- Outer wall of the water space round a furnace fan's bearing housing. It also carries the fan unit, about 43 kg, through a ring fixed round it.
- Heights count from the housing's lower end.
- Housing, stainless: collars 118.8 mm in diameter at 0 to 10 mm and 162 to 170 mm, a 106 mm waist between them, and the motor's wide flange from 170 mm up.
- Carrying ring: 111 to 126 mm. It rests on the lid's pad, whose bore below is 127.5 mm.
- The fan's 35 mm shaft must run centred in a 40 mm hole in the lid.
- Water at 2 bar, through two hose tails with 10 mm shanks at height 145 mm, 70° apart.
- Ammonia gas touches the lower end outside.
- 25 a year.

The jacket holds water, carries weight and centres the fan, and a plain length of tube does all three. I turn it to 127 mm and bore it to 119 mm from thick-walled stainless 304 tube, 133 × 10 mm or near it, which stands water inside and ammonia outside and welds to the housing. Stock 127 × 4 mm tube, merely sawn off, won't do: its diameter may stray by 0.6 mm or more, and it could jam on the collars or in the pad.

Its 119 mm bore slips over the collars with 0.1 mm all round, close enough to weld. Outside, 127 mm leaves 0.25 mm all round in the pad's bore. That centres the unit as it is lowered, well within the shaft's 2.5 mm of clearance. 

Strength is no issue. Water causes 0.2 × 59.5 / 4 = 3 MPa, and the unit's weight 420 N / 1546 mm² = 0.3 MPa.

The tube is 170 mm long, from the housing's lower end to the motor's flange, so both seams lie on solid collars. The two 10 mm holes for the tails are drilled above the carrying ring, where the hoses can be reached.

The part in OpenSCAD (millimetres):

```openscad
// Housing jacket.

$fn = 192;

MOTOR_Z = 1900;
HOUSING_FLANGE_T = 15;
HOUSING_Z = 1715;
HOUSING_D = 127;
HOUSING_WALL = 4;
HOUSING_PORT_Z = 1860;
SMALL_TAIL = [10, 12, 18];

// A place on a wall, whose z points away from the axis and whose x points down.
module outward(azimuth, r, z, aside = 0) {
    rotate([0, 0, azimuth])
        translate([r, aside, z])
            rotate([0, 90, 0])
                children();
}

// A ring or tube on z = 0.
module ring(outside, bore, height) {
    linear_extrude(height)
        difference() {
            circle(d = outside);
            circle(d = bore);
        }
}

HOUSING_NECK = MOTOR_Z - HOUSING_FLANGE_T - HOUSING_Z;
HOUSING_PORT_AZ = [130, 60];  // water in and out
outside = HOUSING_D;
wall = HOUSING_WALL;
length = HOUSING_NECK;
port = SMALL_TAIL[0];

difference() {
    ring(outside, outside - 2 * wall, length);
    for (azimuth = HOUSING_PORT_AZ)
        outward(azimuth, 0, HOUSING_PORT_Z - HOUSING_Z)
            cylinder(d = port, h = outside);
}
```
